Just inside the wall of a fibre box, sixteen flat drop cables need holding so that a 100 N pull on any one, toward the wall, never reaches its plug. They are 2 mm thick and 3 or 5 mm high, stand on edge at 7.1 mm pitch, and are laid in from above, one at a time, over the years.

Take the midpoint between two screw bosses as datum, at their top face. The bosses are 7 mm across, at x ±35.5, with 2.8 mm pilot holes 13 mm deep. Cable undersides run 5.8 mm above the datum, and the row is centred on it. The wall stands 23.9 mm in front, and a side wall 61.3 mm to the right, with a 9 mm corner between them. The place is dry, at -40 to +60 °C. 50,000 a year.

Cables come one by one, so each needs a grip that works without a screw of its own. The clamp is a bar with 17 upright fingers, and a cable is pressed down between two of them. Four pairs of teeth stand about 1.6 mm apart at the cable's height and bite roughly 0.2 mm into each side of the 2 mm jacket. At 100 N each tooth takes 100 / 8 = 12.5 N. The grip needs a pull test, first on the 3 mm cable, where the teeth have least to hold.

The fingers' tops taper at 30 degrees, which opens the gap to 3.6 mm as a lead-in. Two low ridges carry the cables at their height.

It is injection moulded in PC-ABS with a 2.8 mm bar, and all its shapes draw straight up, so the mould needs no slides. Two thread-forming screws hold it, and its front edge lies 0.2 mm from the wall, which backs it up under a pull.

The part in FreeCAD (millimetres):

```python
"""Drop clamp. A drop is pressed down between two toothed fingers, which pass its pull through the bar's screws into the base.
Drawn in the box's coordinates: the brief's datum is at (35.5, -114.5, 33.2), and the wall in front of it lies toward -Y."""

from math import degrees, radians, tan

import FreeCAD as App
import Part
from FreeCAD import Vector

WALL = 2.8
DRAFT = 1
SEAM = 45
DROPS = 16
DROP_PITCH = 7.1
DROP_DEPTH = 6
COMB_X = 35.5
COMB_W = 121
DROP_Z = SEAM - DROP_DEPTH
BAR, BAR_Y, BAR_Z = (COMB_W, 28, 9), -124.2, DROP_Z - 3 - WALL
TEETH, TOOTH_PITCH, TOOTH_Y, GRIP_W = 4, 4, -126, 1.5  # each pair bites 0.2 into both sides of a jacket
BAR_SCREWS = [(COMB_X + s * 5 * DROP_PITCH, -114.5) for s in (-1, 1)]
CLEAR_D = 3.9


def rectangle(width, length):
    """Corners of a centred rectangle, counterclockwise."""
    x, y = width / 2, length / 2
    return [Vector(-x, -y, 0), Vector(x, -y, 0), Vector(x, y, 0), Vector(-x, y, 0)]


def drafted(outline, height, taper, radius=0):
    """Solid that narrows upward from a counterclockwise outline.
    Outer corners are rounded by radius at the foot; inner corners open upward into cones."""
    up = Vector(0, 0, height)
    inset = height * tan(radians(taper))
    feet, heads, sides = [], [], []
    corners = []  # the (foot, head) pairs where each corner starts and ends, then its arcs at foot and head
    for before, corner, after in zip(outline[-1:] + outline[:-1], outline, outline[1:] + outline[:1]):
        a = (corner - before).normalize()
        b = (after - corner).normalize()
        n_a, n_b = Vector(-a.y, a.x, 0), Vector(-b.y, b.x, 0)
        miter = (n_a + n_b) * (1 / (1 + n_a.dot(n_b)))
        axis = a.cross(b)
        if axis.z > 0 and radius == 0:
            edge = (corner, corner + miter * inset + up)
            corners.append((edge, edge, [], []))
            continue
        centre = corner + miter * radius
        normals = (n_a, (n_a + n_b).normalize(), n_b)
        foot = [centre - n * radius for n in normals]
        head = [centre - n * (radius - inset) + up for n in normals]
        sides.append(Part.makeLine(foot[0], head[0]).revolve(centre, axis, degrees(a.getAngle(b))))
        foot_arcs = [Part.Arc(*foot).toShape()] if radius > 0 else []
        head_arcs = [Part.Arc(*head).toShape()]
        corners.append(((foot[0], head[0]), (foot[2], head[2]), foot_arcs, head_arcs))

    for start, end in zip(corners, corners[1:] + corners[:1]):
        foot_1, head_1 = start[1]
        foot_2, head_2 = end[0]
        feet += start[2] + [Part.makeLine(foot_1, foot_2)]
        heads += start[3] + [Part.makeLine(head_1, head_2)]
        sides.append(Part.Face(Part.makePolygon([foot_1, foot_2, head_2, head_1, foot_1])))

    caps = [Part.Face(Part.Wire(edges)) for edges in (feet, heads)]
    skin = Part.makeCompound(sides + caps)
    skin.sewShape()
    return Part.makeSolid(skin.Shells[0])


tip, high = (DROP_PITCH - GRIP_W) / 2, SEAM + 0.5 - BAR_Z - WALL
core_x, core_y = 1.6 / 2, (TEETH * TOOTH_PITCH - 1) / 2
root = 1.3 - (1.3 - 0.35) * core_x / tip
tooth = [(core_x, -root), (tip, -0.35), (tip, 0.35), (core_x, root)]
flank = [Vector(core_x, -core_y, 0)]
for i in range(TEETH):
    flank += [Vector(x, y + (i - (TEETH - 1) / 2) * TOOTH_PITCH, 0) for x, y in tooth]
flank.append(Vector(core_x, core_y, 0))
finger_profile = flank + [Vector(-p.x, -p.y, 0) for p in flank]
lead_in = drafted(rectangle(2 * tip + 2 * (high - 1.8) * tan(radians(30)), 2 * BAR[1]), high, 30)
finger = drafted(finger_profile, high, 0.5).common(lead_in)

bar = drafted(rectangle(BAR[0], BAR[1]), WALL, DRAFT, BAR[2]).translated(Vector(COMB_X, BAR_Y, BAR_Z))
rib = drafted(rectangle(DROPS * DROP_PITCH, 1.4), DROP_Z - BAR_Z - WALL, DRAFT)
ribs = [rib.translated(Vector(COMB_X, TOOTH_Y + s * TOOTH_PITCH, BAR_Z + WALL)) for s in (-1, 1)]
fingers = [
    finger.translated(Vector(COMB_X + (i - DROPS / 2) * DROP_PITCH, TOOTH_Y, BAR_Z + WALL))
    for i in range(DROPS + 1)
]
screw_holes = [Part.makeCylinder(CLEAR_D / 2, WALL, Vector(x, y, BAR_Z)) for x, y in BAR_SCREWS]

result = bar.multiFuse(ribs + fingers).cut(screw_holes)
Part.show(result)
```
